In a micro servo, a brass pinion drives this wheel, and the wheel turns a hardened steel pinion on its own axis.

- Driving pinion: nine teeth, module 0.3, 20 degrees, shifted out by 0.5 module, on an axis 6.0 mm away. Reduction 31:9.
- Heights from the gear plate: the driving teeth reach from 1.0 to 2.3 mm. Other wheels end at 1.0 below and begin at 2.5 above. The gears float by up to 0.2 mm.
- The steel pinion comes from above. Its lower teeth are nine stubs of module 0.3 form, 2.91 mm across.
- Torque 26 mN·m at stall, at most about 1,500 rpm.
- The nearest wall of the gear chamber stands 5.0 mm from the axis.

The maker has automatic lathes, broaches and hobs down to module 0.3. Quantity: 60,000 a year.

At 26 mN·m the teeth carry 26 / 4.65 = 5.6 N. On a 0.9 mm face that is a light load for brass, which is quick to turn and hob and needs no heat treatment.

The wheel has 31 teeth of module 0.3. They are shifted in by half a module, the counterpart of the pinion's outward shift, so the 6.0 mm centres stay true. That brings the tips to 9.6 mm across and leaves 0.2 mm to the nearest wall. The 0.9 mm face leaves space above and below for the float.

A plain press fit on so small a bore would have to carry the torque by friction. I broach nine grooves, 2.9 mm across, round a 2.4 mm pilot, and the stubs drive by form. The press is then only 0.01 mm, enough to keep two metal parts together. The upper mouth is coned to guide the stubs in.

The part in CadQuery (millimetres):

```python
"""Second wheel. z = 0 is its underside, 1.3 mm above the gear plate."""

import math
import cadquery as cq

STAGES = [(0.2, 10, 47, 0.8), (0.3, 9, 31, 0.9), (0.3, 9, 31, 1.3), (0.3, 9, 31, 2.1)]
PRESSURE_ANGLE, SHIFT, BACKLASH = 20, 0.5, 0.012  # pinions are shifted out and wheels in; backlash of each gear
PINION_ADDENDUM = 0.9
STUB_D, SPLINE_PILOT_D = 2.9, 2.4  # each wheel is splined for stubs of its pinion's teeth, which carry the torque
EDGE_BREAK = 0.1
HORN_ANGLE = -96
OUTPUT_ANGLE = HORN_ANGLE - 90  # turn of the last gear of the train at neutral


def polar(radius, angle):
    return radius * math.cos(angle), radius * math.sin(angle)


def tip_diameter(module, teeth, shift):
    return module * (teeth + 2 * (PINION_ADDENDUM if shift > 0 else 1) + 2 * shift)


def gear_outline(module, teeth, shift, backlash=BACKLASH):
    """Involute spur teeth with round roots, one tooth on +x."""
    alpha, pitch_r = math.radians(PRESSURE_ANGLE), module * teeth / 2
    base_r, tip_r = pitch_r * math.cos(alpha), tip_diameter(module, teeth, shift) / 2
    root_r = pitch_r - module * (1.25 - shift)
    foot_r = root_r + 0.2 * module
    start_r = max(base_r, foot_r)

    def half_angle(r):
        at = math.acos(min(base_r / r, 1))
        return (math.pi / 2 + 2 * shift * math.tan(alpha) - backlash / module) / teeth + math.tan(alpha) - alpha - math.tan(at) + at

    radii = [foot_r, start_r + 0.4 * (tip_r - start_r), tip_r]
    step = 2 * math.pi / teeth
    outline = cq.Workplane("XY").moveTo(*polar(foot_r, -half_angle(foot_r)))
    for centre in (k * step for k in range(teeth)):
        rising, falling = [[polar(r, centre + side * half_angle(r)) for r in radii] for side in (-1, 1)]
        outline = (
            outline.threePointArc(rising[1], rising[2])
            .threePointArc(polar(tip_r, centre), falling[2])
            .threePointArc(falling[1], falling[0])
            .threePointArc(polar(root_r, centre + step / 2), polar(foot_r, centre + step - half_angle(foot_r)))
        )
    return outline.close()


def stub_socket(stage):
    """The bore of that stage's wheel: a round pilot, and a groove for each stub of its pinion."""
    depth = STAGES[stage][3]
    return (
        gear_outline(*STAGES[stage + 1][:2], SHIFT)
        .extrude(depth)
        .rotate((0, 0, 0), (0, 0, 1), PINION_ANGLES[stage + 1])
        .intersect(cq.Workplane("XY").circle(STUB_D / 2).extrude(depth))
        .union(cq.Workplane("XY").circle(SPLINE_PILOT_D / 2).extrude(depth))
    )


def meshed(angle, teeth, mate_teeth, toward):
    """The turn of a gear whose mate is turned by angle and sees it in the direction toward."""
    return toward + 180 + 180 / mate_teeth - (angle - toward) * teeth / mate_teeth


PINION_ANGLES = [meshed(0, STAGES[0][2], STAGES[0][1], 0), meshed(0, STAGES[1][2], STAGES[1][1], 0),
                 meshed(0, STAGES[2][2], STAGES[2][1], 180), meshed(OUTPUT_ANGLE, STAGES[3][2], STAGES[3][1], 0)]
stage = 1
backlash = BACKLASH
growth = 0.0

module, _, teeth, face = STAGES[stage]
mouth_r = STUB_D / 2 + EDGE_BREAK
mouth = cq.Solid.makeCone(mouth_r - face / 2, mouth_r, face / 2, pnt=cq.Vector(0, 0, face / 2))

result = (
    gear_outline(module, teeth, -SHIFT - growth / module, backlash)
    .extrude(face)
    .cut(stub_socket(stage))
    .cut(cq.Workplane(obj=mouth))
)
```
